- It holds an air hose beside a robot's upper arm; two per arm, 400 a year.
- The arm is a smooth aluminium tube, 120 across. The strap may be slid on from the end before the tube is closed, and must then be fixed anywhere along it without marking or drilling.
- The hose is 30 across and runs parallel to the tube, its centre 135 from the tube's axis. It must be free to slide lengthwise as the arm bends.
- The hose may snag and pull with 50 N in any direction.
- Fixings: M4 screws and nuts are already on the bench.
- Indoors; low mass, and no tooling cost.

A sideways pull of 50 N at 135 mm tries to turn the strap with 6.8 Nm. For a band round the tube, with friction of 0.2, that needs a tension of 6.8 / (2π x 0.2 x 0.06) = 90 N, which one M4 screw gives easily.

So it is a single ring, 16 wide with a 9 mm wall and a bore of 120.1. Two lugs stand opposite each other, and one is slit by 2 mm for the screw. Closing the slit can take 0.6 off the diameter, far more than the play. The line of the lugs is turned 30 degrees from the line to the hose.

The hose runs in an eye with a 32.5 bore, so it slides, and the eye is 22 long.

I print it in PETG, lying flat. The clamping tension then runs along the layers and does not pull them apart, and there is no mould to pay for.

CAD program (CadQuery, mm):

```python
"""Upper arm strap."""

import cadquery as cq

CLEARANCE = {3: 3.4, 4: 4.5, 5: 5.5, 6: 6.6, 8: 9, 10: 11, 12: 13.5, 16: 17.5}
UPPER_TUBE = 120
HOSE = 30
GLAND_THREAD = 32
STRAP_WIDTH, STRAP_WALL, STRAP_SLIT, STRAP_LUG, EYE_WIDTH = 16, 9, 2, 14, 22
EYE_WALL = 5
UPPER_EYE = 135
UPPER_EYE_LEAN = 30


def lug_turn(tube):
    """Degrees from the line to the eye to the line of the lugs."""
    return -UPPER_EYE_LEAN if tube == UPPER_TUBE else 0


def make_strap(tube, eye):
    """A collar round the tube, with an eye for the hose; only one of its two lugs is slit."""
    slit = cq.Workplane("XY").box(tube, STRAP_SLIT, STRAP_WIDTH).translate((-tube / 2, 0, 0))
    screw = (
        cq.Workplane("XZ", origin=(-tube / 2 - STRAP_WALL - 5.5, STRAP_LUG / 2, 0))
        .circle(CLEARANCE[4] / 2)
        .extrude(STRAP_LUG)
    )
    collar = (
        cq.Workplane("XY")
        .circle(tube / 2 + STRAP_WALL)
        .extrude(STRAP_WIDTH / 2, both=True)
        .union(cq.Workplane("XY").box(tube + 2 * (STRAP_WALL + 11), STRAP_LUG, STRAP_WIDTH))
        .cut(slit)
        .cut(screw)
        .rotate((0, 0, 0), (0, 0, 1), lug_turn(tube))
    )

    arm = cq.Workplane("XY").box(eye, 16, STRAP_WIDTH, centered=(False, True, True))
    bore = cq.Workplane("XY").circle(tube / 2 + 0.05).extrude(STRAP_WIDTH, both=True)
    at_eye = cq.Workplane("XY", origin=(eye, 0, -STRAP_WIDTH / 2))
    return (
        collar.union(arm)
        .cut(bore)
        .union(at_eye.circle(HOSE / 2 + 1 + EYE_WALL).extrude(EYE_WIDTH))
        .cut(at_eye.circle((GLAND_THREAD + 0.5) / 2).extrude(EYE_WIDTH))
    )


result = make_strap(UPPER_TUBE, UPPER_EYE)
```
